Two cast covers close the sides of a robot's forearm over a belt and moving cables. Each needs a seal against coolant spray, because this end of the arm works inside the machine. With two covers a robot, 600 seals are needed a year.

Dimensions are from the middle of the cover, with x toward the tool:

- Cover rim: a long shape with semicircular ends, centred at x = ±152.5, of 53.9 mm outside radius. The rim is about 5 mm wide, with bosses 15 mm across round its screws.
- The forearm's face is flat and at least as wide as the rim. At the tool end a pivot flange 88 mm across, centred at x = 152.5, lies flush in it, in a recess of 88.6 mm.
- Five M4 screws at (±65.5, ±48.5) and (201, 0), each through a spacer washer 7 mm across and 1 mm thick, which sets the gap.
- Nothing may hang out where chips could catch it.
- Covers come off for service.

The rim is narrow and the screws stand on its inner edge, so the difficulty is to seal past them. I take closed-cell foam 1.5 mm thick, which the washers let down to 1 mm, a squeeze of one third.

The band follows the rim: 53.7 mm outside radius, just inside the cover's edge, and 48.5 inside, so 5.2 mm wide. A 7 mm washer hole centred on that inner edge would open into the forearm. So each hole gets a 14 mm eye, which rests on the cover's boss and is trimmed flush with the outer edge. That leaves 3.5 mm of foam on the inner side but only 1.7 mm outside the washer. At the screw at (201, 0) the inner side is weaker still: the gap round the pivot flange starts 0.7 mm from the washer, and coolant that reaches it runs on into the forearm. This is the narrowest point of the seal, so I set that washer in a smear of non-setting sealant. After a spray test, check there first, then outside all five washers.

The holes lie symmetrically about the long axis, so turning the gasket over makes it fit the other side. Laser cutting from sheet suits 600 a year.

CAD program (build123d, mm):

```python
"""Cover gasket."""

import math
from build123d import *

FOREARM_LENGTH = 680  # to the wrist centre


def level(z, x=0, y=0):
    """Looks up; its sketch has x and y."""
    return Plane((x, y, z), x_dir=(1, 0, 0), z_dir=(0, 0, 1))


def four(x, y, x0=0, y0=0):
    return [(x0 + x, y0 + y), (x0 - x, y0 + y), (x0 - x, y0 - y), (x0 + x, y0 - y)]


def rect(x0, x1, y0, y1, radius=0):
    return [(x0, y0, radius), (x1, y0, radius), (x1, y1, radius), (x0, y1, radius)]


def corners(points):
    """For each point (x, y) or (x, y, radius): where its rounding starts, its middle and its end."""
    at = [Vector(*p[:2]) for p in points]
    for k, point in enumerate(points):
        if len(point) < 3 or not point[2]:
            yield (at[k],)
            continue
        back, on = (at[k - 1] - at[k]).normalized(), (at[(k + 1) % len(at)] - at[k]).normalized()
        half = math.radians(back.get_angle(on)) / 2
        leg = point[2] / math.tan(half)
        yield at[k] + back * leg, at[k] + (back + on).normalized() * point[2] * (1 / math.sin(half) - 1), at[k] + on * leg


def outline(plane, points):
    """A sketch on the plane: a polygon whose corners are rounded where a point has a radius."""
    rounds, edges = list(corners(points)), []
    for here, after in zip(rounds, rounds[1:] + rounds[:1]):
        if len(here) == 3:
            edges.append(Edge.make_three_point_arc(*here))
        if (after[0] - here[-1]).length > 1e-6:
            edges.append(Edge.make_line(here[-1], after[0]))
    return Face(Wire(edges)).moved(plane.location)


def prism(plane, points, length, mode=Mode.ADD):
    extrude(outline(plane, points), length, dir=plane.z_dir, mode=mode)


def rod(plane, d, length, at=((0, 0),), mode=Mode.ADD):
    add([Solid.make_cylinder(d / 2, length, plane).moved(Pos(plane.x_dir * x + plane.y_dir * y)) for x, y in at], mode=mode)


def stadium(x0, x1, radius):
    return rect(x0 - radius, x1 + radius, -radius, radius, radius)


GASKET, GASKET_FITTED = 1.5, 1
GASKET_WASHER = (4.3, 7, GASKET_FITTED)  # each screw clamps on one, and so sets the foam's squeeze
FORK_R = 54
FORK_REAR = 375
COVER_HALF = (FOREARM_LENGTH - FORK_REAR) / 2
COVER_HOLES = [*four(65.5, 48.5), (COVER_HALF + 48.5, 0)]

with BuildPart() as gasket:
    edge = stadium(-COVER_HALF, COVER_HALF, FORK_R - 0.3)
    prism(level(0), edge, GASKET)
    prism(level(0), stadium(-COVER_HALF, COVER_HALF, FORK_R - 5.5), GASKET, Mode.SUBTRACT)
    rod(level(0), 14, GASKET, COVER_HOLES)
    prism(level(0), edge, GASKET, Mode.INTERSECT)
    rod(level(0), GASKET_WASHER[1], GASKET, COVER_HOLES, Mode.SUBTRACT)

result = gasket.part
```
